- Touches the product: four such rollers hold a bare aluminium wheel by its rim flange, and must not mark it.
- Axle: a shoulder screw, 16 mm across and 50 mm long, which stands on a steel washer 30 mm across.
- The rim's flange meets the roller about 33 mm from that washer. Its place varies by a few millimetres, so the roller should guide it in.
- Load: up to about 770 N, square to the axle.
- The wheel must not slip off along the axle at 2.5 g.
- The roller turns a little at each grip. Metal dust, no lubrication.
- 12 in a gripper, 4,800 a year.

Acetal is softer than the rim, and runs dry on a steel axle, so the roller needs no tyre and no bearing. I turn it from bar and part it off.

A groove 14 mm deep holds the flange. It is 13 mm wide at the floor and opens to about 21 mm, with flanks of 15 degrees that draw a misplaced rim to the middle and keep it from sliding off sideways. Outside, the roller is 70 mm across, which leaves 13 mm of material between the groove's floor and the bore.

The bore is 16.2 mm, and the length 49.6 mm on a 50 mm shoulder, so the roller stays free when the screw is tight. Spread over the bore, 770 N is about 1 MPa. At the washer the end narrows to 30 mm.

The model, in build123d:

```python
"""Roller."""

from build123d import *

PX = (1, 0, 0)
PY = (0, 1, 0)
PZ = (0, 0, 1)


def facing(way, at=(0, 0, 0)):
    """The plane through at that looks along way; its x is the next axis (X: Y, Y: Z, Z: X)."""
    way = Vector(way).normalized()
    side = Vector((PY, PZ, PX)[max(range(3), key=lambda k: round(abs(tuple(way)[k]), 6))])
    return Plane(at, x_dir=side - way * side.dot(way), z_dir=way)


ROLLER_BORE, ROLLER_LENGTH = 16.2, 49.6
ROLLER_GROOVE = [(35, 23), (21, 26.8), (21, 39.8), (35, 43.6)]  # the rim's flange lies 14 deep between flanks of 15 degrees
ROLLER = [(15, 0), (15, 12), (35, 17), *ROLLER_GROOVE, (35, 48.6), (34.5, ROLLER_LENGTH)]


def spun(profile, way=PZ, at=(0, 0, 0), radius=0):
    """A profile of (radius, height) revolved about way."""
    with BuildPart() as part:
        with BuildSketch(Plane.XZ) as sketch:
            Polygon(*profile, align=None)
            if radius:
                fillet([v for v in sketch.vertices() if v.X > 0], radius)
        revolve(axis=Axis.Z)
    return facing(way, at) * part.part


with BuildPart() as roller:
    add(spun([(ROLLER_BORE / 2, 0), *ROLLER, (ROLLER_BORE / 2, ROLLER_LENGTH)]))

result = roller.part
```
